We need the frame of an enclosed laboratory stage, 490 mm long and at most 150 x 75 mm in section; 150 a year. Heights are from the underside, y from the mid-plane, in mm. Two guide rails, 15 wide, sit at y = ±37.5, height 16, each on twelve M3 screws at 40 pitch; one rail must be free to shift 0.5 sideways while it is set. A carriage 121 wide runs above them, and its two 12 wide pads leave through the top at y = ±37.5. Each end takes a block on M4 screws at (±68.5, 12.5), (68.5, 30) and (-68.5, 56), with 4 mm dowels at (±69.5, 21.5). Slide nuts hold it from below: 10 wide at y = ±12.5 and ±62.5, 25 wide at ±37.5. Grease ports of 15 mm lie at height 49, 70 from each end. Slide nuts 10 wide also go into each side, at height 64.5. A separate strip, 51 wide and carried by the end blocks, closes the top between the pads. That leaves a slot 24 wide for each pad, closed by rubber lips; the outer lips' 3.2 mm beads slide into the frame at height 70.5. A limit switch stands on the floor near each end, on two M3 screws at y = 0, 9 and 35 from that end, and the far one's wires run along the floor at y = -16. A guide block presses with up to 1,100 N.

The section is constant and 150 a year pays for a die, so I extrude it in 6063. The top is left open right across. That avoids a hollow die, and the end holes are drilled into solid metal.

The side walls are 10.5 mm thick where the M4 end holes run, which leaves 2 mm inside each thread. The floor is 12 mm thick, with T-slots 7.5 mm deep in its underside for the 10 mm nuts. Under each rail the floor rises to a seat at 16 mm, and the roof of the wide slot dips to 6 mm in the middle. That gives 10 mm of metal for rail holes drilled 8.3 mm deep.

An extruded face is not true enough for the rails, so their seats are milled. Each has a 2.5 mm shoulder outside it, one of them cut back 0.5 mm to let that rail shift. The underside and ends are milled too.

CAD program (build123d, mm):

```python
"""Profile."""

from build123d import *

TRAVEL = 340
TRACK = 37.5  # slots, rails and pads lie this far to each side
AXIS_Z = 49
PITCH = {2: 0.4, 3: 0.5, 4: 0.7, 5: 0.8, 6: 1}
REAM_STOCK, REAM_ROOM = 0.2, 0.5
END_ROOM = 75  # from the profile's end to the pad's middle at the end of travel
LENGTH, WIDTH, HEIGHT, CORNER = TRAVEL + 2 * END_ROOM, 150, 75, 4
T_PITCH, T_MOUTH, T_LIP, T_WIDTH, T_DEPTH = 25, 6.5, 2.5, 10.5, 5  # T-slots for M6 slide nuts
WIDE_MOUTH, WIDE_WIDTH, WIDE_ROOF, WIDE_ROOF_AT, WIDE_KEEL = 19, 25.5, 9, 7.5, 6
SIDE_SLOT_Z = HEIGHT - 10.5
LINE_Z, LINE_DEPTH = (22, AXIS_Z), 0.4
SLOT_W = 24
FLOOR_Z, ROOF_Z, WALL, SLOT_BACK = 12, 66, 4, 10.5
WALL_Z = (36.5, 42, 48, 52)  # the side wall thins between these heights
RAIL_Z, SHOULDER_W, SHOULDER_H, SEAT_EDGE = 16, 4, 2.5, 1  # milled seat of a rail, and the shoulder outside it
RAIL_FLOAT = 0.5  # the idle rail's shoulder is milled back, so that the carriage sets this rail parallel to the other
DUCT_Y, DUCT_W, DUCT_H, DUCT_WALL, DUCT_BEAD = -16, 4, 6.5, 2, 3  # open duct on the floor for the far switch's wires
BEAD_D, BEAD_NECK, BEAD_IN, BEAD_Z = 3.4, 2, 2.4, 70.5  # groove for a lip
PORT_Y, PORT_LOW, PORT_HIGH = 68.5, 12.5, 56
PORT_DEPTH = 15
BLOCK_SCREWS = [(-PORT_Y, PORT_LOW), (PORT_Y, PORT_LOW), (PORT_Y, 30)]
SUNK_SCREW = (-PORT_Y, PORT_HIGH)
BLOCK_DOWELS = [(-69.5, 21.5), (69.5, 21.5)]  # pressed into the profile: one enters a hole of the block, the other a slot
DOWEL_D = 4
DOWEL_HOLE = 8.5
DOWEL_FIT = 0.02
DOWEL_MOUTH = 0.6
DOWEL_TIGHT = DOWEL_D - DOWEL_FIT
PLUG_X = 70
PLUG_HOLE = 15
RAIL_L = LENGTH - 10
RAIL_W = 15
RAIL_PITCH = 40
RAIL_THREAD = 7.3
SWITCH_X = 22
BRACKET_SCREW_X = 13
BOTH = (-1, 1)
DOWN = (Align.CENTER, Align.CENTER, Align.MAX)
X, Y, Z = Vector(1, 0, 0), Vector(0, 1, 0), Vector(0, 0, 1)


def facing(point, way, x_dir=None):
    """The place at a point whose z points the given way."""
    return Plane(origin=point, x_dir=x_dir or (Y if abs(way.X) > 0.9 else X), z_dir=way).location


RAIL_SCREWS = int(RAIL_L // RAIL_PITCH)
RAIL_HOLES = [(n - (RAIL_SCREWS - 1) / 2) * RAIL_PITCH for n in range(RAIL_SCREWS)]


def drill(points, out, d, depth, mouth=0):
    """Holes from the points into a face that looks the way out; mouth: the diameter of a 90 degree countersink."""
    with Locations(*[facing(p, out) for p in points]):
        Cylinder(d / 2, depth, align=DOWN, mode=Mode.SUBTRACT)
        if mouth:
            Cone(d / 2, mouth / 2, (mouth - d) / 2, align=DOWN, mode=Mode.SUBTRACT)


def tap(points, out, size, depth):
    """Blind metric threads, drilled two pitches deeper."""
    drill(points, out, size, depth)
    drill(points, out, size - PITCH[size], depth + 2 * PITCH[size])


def ream(points, out, d, depth):
    """Blind dowel holes with a lead-in, drilled a little deeper."""
    drill(points, out, d, depth, round(d) + DOWEL_MOUTH)
    drill(points, out, round(d) - REAM_STOCK, depth + REAM_ROOM)


def bead_groove(wall, inward):
    """Cuts the keyhole groove for a lip into the slot wall at y = wall."""
    with Locations((wall + inward * BEAD_IN, BEAD_Z)):
        Circle(BEAD_D / 2, mode=Mode.SUBTRACT)
    with Locations((wall + inward * BEAD_IN / 2, BEAD_Z)):
        Rectangle(BEAD_IN, BEAD_NECK, mode=Mode.SUBTRACT)


def profile_section(stock=0):
    """An open section, from a solid die. stock: what the die leaves on the rails' seats and shoulders."""
    side, foot = WIDTH / 2, (Align.CENTER, Align.MIN)
    inner, shoulder = TRACK - RAIL_W / 2 - SEAT_EDGE, TRACK + RAIL_W / 2
    with BuildSketch(Plane.YZ) as section:
        Rectangle(side, HEIGHT, align=Align.MIN)
        chamfer(section.vertices().group_by(Axis.X)[-1], CORNER)
        # The room for the carriage, with a rail's seat on its floor
        Polygon((0, FLOOR_Z), (inner, FLOOR_Z), (inner, RAIL_Z + stock), (shoulder - stock, RAIL_Z + stock), (shoulder - stock, RAIL_Z + SHOULDER_H),
                (shoulder + SHOULDER_W, RAIL_Z + SHOULDER_H), (shoulder + SHOULDER_W, FLOOR_Z), (side - SLOT_BACK, FLOOR_Z),
                (side - SLOT_BACK, WALL_Z[0]), (side - WALL, WALL_Z[1]), (side - WALL, WALL_Z[2]), (side - SLOT_BACK, WALL_Z[3]), (side - SLOT_BACK, ROOF_Z),
                (TRACK + SLOT_W / 2, ROOF_Z), (TRACK + SLOT_W / 2, HEIGHT), (0, HEIGHT), align=None, mode=Mode.SUBTRACT)
        fillet([v for v in section.vertices() if inner - 0.01 < v.X < side - 0.01 and FLOOR_Z - 0.01 < v.Y < ROOF_Z + 0.01 and (v.Y < FLOOR_Z + 0.01 or v.X > side - SLOT_BACK - 0.01)], 1)
        bead_groove(TRACK + SLOT_W / 2, 1)
        # T-slots below and in the side
        with Locations(Pos(TRACK - T_PITCH, 0), Pos(TRACK + T_PITCH, 0), Pos(side, SIDE_SLOT_Z) * Rot(0, 0, 90)):
            Rectangle(T_MOUTH, T_LIP, align=foot, mode=Mode.SUBTRACT)
            with Locations((0, T_LIP)):
                RectangleRounded(T_WIDTH, T_DEPTH, 0.5, align=foot, mode=Mode.SUBTRACT)
        with Locations((TRACK, 0)):
            Rectangle(WIDE_MOUTH, T_LIP, align=foot, mode=Mode.SUBTRACT)
            Polygon((-WIDE_WIDTH / 2, T_LIP), (WIDE_WIDTH / 2, T_LIP), (WIDE_WIDTH / 2, T_LIP + T_DEPTH), (WIDE_ROOF_AT, WIDE_ROOF), (0, WIDE_KEEL),
                    (-WIDE_ROOF_AT, WIDE_ROOF), (-WIDE_WIDTH / 2, T_LIP + T_DEPTH), align=None, mode=Mode.SUBTRACT)
        with Locations(*[(side, z) for z in LINE_Z]):
            RegularPolygon(LINE_DEPTH, 4, mode=Mode.SUBTRACT)
        mirror(about=Plane.YZ)
        # The two fins of the wire duct
        with Locations(*[(DUCT_Y + a * (DUCT_W + DUCT_WALL) / 2, FLOOR_Z) for a in BOTH]):
            Rectangle(DUCT_WALL, DUCT_H, align=foot)
            with Locations((0, DUCT_H)):
                Circle(DUCT_BEAD / 2)
        fillet([v for v in section.vertices() if abs(v.X - DUCT_Y) < DUCT_W / 2 + DUCT_WALL + 0.01 and abs(v.Y - FLOOR_Z) < 0.01], 0.5)
    return section.sketch


PLUG_SPOTS = [a * (LENGTH / 2 - PLUG_X) for a in BOTH]
RAIL_SPOTS = [(x, a * TRACK, RAIL_Z) for a in BOTH for x in RAIL_HOLES]
BRACKET_SPOTS = [(a * (LENGTH / 2 - SWITCH_X) + b * BRACKET_SCREW_X, 0, FLOOR_Z) for a in BOTH for b in BOTH]
BRACKET_THREAD = 6

with BuildPart() as profile:
    extrude(profile_section(), LENGTH / 2, both=True)
    with Locations((0, TRACK + RAIL_W / 2, RAIL_Z)):
        Box(LENGTH, RAIL_FLOAT, SHOULDER_H, align=(Align.CENTER, Align.MIN, Align.MIN), mode=Mode.SUBTRACT)
    for a in BOTH:
        tap([(a * LENGTH / 2, y, z) for y, z in BLOCK_SCREWS + [SUNK_SCREW]], a * X, 4, PORT_DEPTH)
        ream([(a * LENGTH / 2, y, z) for y, z in BLOCK_DOWELS], a * X, DOWEL_TIGHT, DOWEL_HOLE)
        # Ports for greasing the nut and oiling the rails
        drill([(x, a * WIDTH / 2, AXIS_Z) for x in PLUG_SPOTS], a * Y, PLUG_HOLE, SLOT_BACK + 1)
    tap(RAIL_SPOTS, Z, 3, RAIL_THREAD)
    tap(BRACKET_SPOTS, Z, 3, BRACKET_THREAD)

result = profile.part
```
